Children set the rhythm of a drumming toy by plugging small pieces into a slowly turning drum. Each one pushes a lever down as it passes.

Heights are from the floor of the drum's channel.
- Channel: 2.4 mm between ABS walls 1.2 mm thick and 5 mm high.
- Seats: 7.0 mm long at 8.2 mm pitch, between dividers 1.2 mm high; neighbouring seats may all be filled.
- The tip must reach at least 12 mm to work the lever. The toy's deck passes at 17 mm.
- Push on the tip: up to 2.1 N, against the drum's rotation.
- Fitted and removed by a child's fingers, 20 N at most, again and again; must not fall out when upside down.
- Each kit has 11 fitted and 13 spare, so 2.4 million a year.

A plain press fit over the whole foot would vary too much in force from piece to piece. So the foot is 2.3 mm thick and slips into the 2.4 mm channel; only one short bead on each face touches. The beads measure 2.5 mm across and sit 4.3 mm up, near the walls' free edges, where these spring most easily. I expect 6 to 8 N in or out, to be tested.

The foot is 6.8 mm wide, for 0.1 mm at each end of its seat, and thins to 1.3 mm at the bottom so that it finds the slot. Above the walls the tab widens to 7.6 mm, which leaves 0.6 mm to the next one.

It is 13.8 mm tall. The tip load bends it by 2.1 N x 8.8 mm = 18 N mm at the channel's edge, or 3 MPa, which is little for ABS.

It is moulded flat and gated on the tab's side, away from the locating faces.

The part in OpenSCAD (millimetres):

```openscad
// Peg. Lies flat: y runs from its foot to its tip. It slips into the channel, and only its two beads touch the walls.

$fn = 96;

GRIP = 0.05;
CHANNEL_R = 29;
CHANNEL_FLOOR_R = 24;
CHANNEL_W = 2.4;
PEG_W = 7.6;
PEG_L = 13.8;
PEG_T = 2.3;
PEG_R = 1.8;
PEG_LEAD = 2;
PEG_FOOT_W = 6.8;
PEG_FOOT_R = 0.6;
PEG_TIP_R = 0.4;
// springs the walls' free edges by GRIP: 6 to 8 N push a peg in or out
PEG_BEAD_AT = 4.3;
PEG_BEAD_W = 1.2;
PEG_BEAD_L = 2;

t = PEG_T / 2;
foot = PEG_FOOT_W / 2;
depth = CHANNEL_R - CHANNEL_FLOOR_R;
crest = CHANNEL_W / 2 + GRIP;

// The hull of a 2D shape and its mirror image.
module symmetric(axis) {
    hull() {
        children();
        mirror(axis) children();
    }
}

// Extrudes a sketch in y and z along x, centred.
module across(length) {
    rotate([90, 0, 90])
        linear_extrude(length, center = true) children();
}

module front() {
    symmetric([1, 0]) {
        translate([foot - PEG_FOOT_R, PEG_FOOT_R]) circle(PEG_FOOT_R);
        translate([0, PEG_FOOT_R]) square([foot, depth]);
    }
    symmetric([1, 0]) {
        polygon([[0, depth], [foot, depth], [PEG_W / 2, depth + 0.6], [0, depth + 0.6]]);
        translate([PEG_W / 2 - PEG_R, PEG_L - PEG_R]) circle(PEG_R);
    }
}

module side() {
    symmetric([0, 1]) {
        polygon([[0, 0], [0, t - 0.5], [PEG_LEAD, t], [PEG_LEAD, 0]]);
        translate([PEG_L - PEG_TIP_R, t - PEG_TIP_R]) circle(PEG_TIP_R);
    }
}

module bead() {
    symmetric([0, 1])
        polygon([
            [PEG_BEAD_AT - PEG_BEAD_W / 2, t],
            [PEG_BEAD_AT - 0.1, crest],
            [PEG_BEAD_AT + 0.1, crest],
            [PEG_BEAD_AT + PEG_BEAD_W / 2, t]
        ]);
}

union() {
    intersection() {
        linear_extrude(2 * CHANNEL_W, center = true) front();
        across(2 * PEG_W) side();
    }
    across(PEG_BEAD_L) bead();
}
```
